Vertical and level guide channels are bolted to welded frames at both ends. This part gives each end bolt its thread and holds the channel off the frame.

Measure from the frame's face. The channel's back stands 25 mm out, over a pack of shims that is 5 mm thick as drawn and may end up between 1.5 and 8.5 mm. An M16 x 50 bolt, class 8.8, comes through a 20 mm block, the channel's 10 mm wall and the pack. It is tightened to about 70 kN.

The seats differ: some are faces of tubes 100 mm wide or more, the smallest is the sawn end of a 60 mm square tube. If a drive overruns, 25 kN acts along the channel. A line has 28, so 560 a year.

The 25 mm gap less the 5 mm pack leaves 20 mm, which is a stock flat. I saw 60 x 20 mm S235 bar into 60 mm lengths, so that one square pad closes the end of the smallest tube and also leaves room for fillets on the wider posts.

An M16 thread runs right through the middle, drilled and tapped in a jig. With the drawn pack the bolt holds 15 mm. The thread then strips at about pi x 16 x 15 x 0.75 x 216 MPa = 122 kN, well over the preload. With an 8.5 mm pack it still holds 11.5 mm, or 94 kN.

At 560 a year a single pad for every seat is worth more than a closer fit to each. The pad is welded on before the frame is painted.

CAD program (FreeCAD, mm):

```python
"""Stop pad. The origin lies at one sawn end, in the middle of the thickness: the frame's face is at y = -10, and the shims lie on y = 10."""

import FreeCAD as App
import Part
from FreeCAD import Vector

Y = Vector(0, 1, 0)
GUIDE_PAD = (60, 20)  # w, h


def cross_hole(section, z, m):
    """Tapped right through a flat bar."""
    w, h = section
    return Part.makeCylinder(m / 2, h, Vector(0, h / 2, z), -Y)


def bar(section, length, holes=()):
    """A sawn length along Z."""
    w, h = section
    piece = Part.makeBox(w, h, length, Vector(-w / 2, -h / 2, 0))
    for hole in holes:
        piece = piece.cut(hole)
    return piece


def make_stop_pad():
    return bar(GUIDE_PAD, GUIDE_PAD[0], holes=[cross_hole(GUIDE_PAD, GUIDE_PAD[0] / 2, 16)])


result = make_stop_pad()
Part.show(result)
```
